This head closes the power cylinder of a desk hot-air engine and leads air to it. Take as datum the point where the cylinder's axis meets the air port's axis, at right angles. A flat face 10 mm from the datum bears on a frame with a 3 mm port, and must seal there. Two M3 x 30 screws, 5.5 mm above and below the port, come from the far side, pass through this part and pull it to the frame; 15 mm of their length under the head belongs in it. The cylinder is a glass barrel, 13 mm bore, 16 mm outside and 36 mm long, open at both ends, which must not be clamped on metal. Inside it the piston comes to 15.5 mm from the datum. Air reaches 0.25 bar and the part gets warm to the hand. 10,000 a year.

Everything but the flat and its holes is round, so the head is turned from aluminium 6061 bar, 25 mm across. The flat, port and screw holes follow on the mill, and it is left bright.

The barrel slides over a spigot 12.9 mm across and 7.5 mm long. Two grooves take O-rings with a 1.5 mm cord and squeeze them by a fifth, so that rubber holds and seals the glass. The close spigot limits the barrel's tilt to under 1°. Its end lies 13.5 mm from the datum, 2 mm short of the piston.

A 4 mm bore along the spigot meets the 3 mm port. A recess around the port, 5.9 mm wide and 0.8 mm deep, takes a 1 mm cord O-ring.

The screw holes are 3.1 mm, to align the head, and 2 mm of metal parts them from the bore. Counterbores of 6.5 mm seat the screw heads 15 mm behind the flat.

The model, in CadQuery:

```python
"""Power head. The origin is the datum; the flat faces +X, the spigot points to -Z, and +Y is up."""

from math import radians, tan
import cadquery as cq

HEAD_D, HEAD_L, HEAD_CHAMFER, HEAD_FLAT = 25, 12, 2, 10
SCREW_PITCH, SCREW_HOLE = 11, 3.1  # close holes, so that the screws line up the head on the frame
SCREW_SINK_D, SCREW_SEAT = 6.5, 5
PORT_D = 3
PORT_SINK_D = 5.9
PORT_SINK = 0.8
GLAND_W = 2
GLAND_DEPTH = 1.2
SPIGOT_D = 12.9
SPIGOT_L = 7.5
SPIGOT_BORE = 4
SPIGOT_GLANDS = (2.2, 5.3)  # from the shoulder
EDGE = 0.3
BORE = 13
SPIGOT_END = -HEAD_L / 2 - SPIGOT_L
SPIGOT_RINGS = [-HEAD_L / 2 - z for z in SPIGOT_GLANDS]


def drill(d, depth):
    """A blind hole down from the origin, with the drill's point."""
    return (
        cq.Workplane("XZ")
        .polyline([(0, 0), (0, -depth - d / 2 / tan(radians(59))), (d / 2, -depth), (d / 2, 0)])
        .close()
        .revolve(360, (0, 0), (0, 1))
    )


def head_blank():
    """A chamfered disc with a flat, a port and the recess for its seal."""
    beyond_flat = cq.Workplane("XY", origin=(HEAD_FLAT, 0, 0)).box(
        HEAD_D, HEAD_D, HEAD_L, centered=(False, True, True)
    )
    return (
        cq.Workplane("XY")
        .cylinder(HEAD_L, HEAD_D / 2)
        .faces("|Z")
        .edges()
        .chamfer(HEAD_CHAMFER)
        .cut(beyond_flat)
        .copyWorkplane(cq.Workplane("YZ", origin=(HEAD_FLAT, 0, 0)))
        .pushPoints([(0, 0)])
        .cboreHole(PORT_D, PORT_SINK_D, PORT_SINK, HEAD_FLAT)
    )


def sleeve(d, bore, length):
    return cq.Workplane("XY").circle(d / 2).circle(bore / 2).extrude(length)


spigot = (
    cq.Workplane("XY", origin=(0, 0, SPIGOT_END))
    .circle(SPIGOT_D / 2)
    .extrude(SPIGOT_L)
    .faces("<Z")
    .edges()
    .chamfer(EDGE)
)
for z in SPIGOT_RINGS:
    spigot = spigot.cut(sleeve(BORE, BORE - 2 * GLAND_DEPTH, GLAND_W).translate((0, 0, z - GLAND_W / 2)))

spigot_bore = (
    drill(SPIGOT_BORE, PORT_D / 2 - SPIGOT_END)
    .rotate((0, 0, 0), (1, 0, 0), 180)
    .translate((0, 0, SPIGOT_END))
)

head = (
    head_blank()
    .union(spigot)
    .cut(spigot_bore)
    .copyWorkplane(cq.Workplane("ZY", origin=(-HEAD_D / 2, 0, 0)))
    .pushPoints([(0, -SCREW_PITCH / 2), (0, SCREW_PITCH / 2)])
    .cboreHole(SCREW_HOLE, SCREW_SINK_D, HEAD_D / 2 - SCREW_SEAT)
)

result = head
```
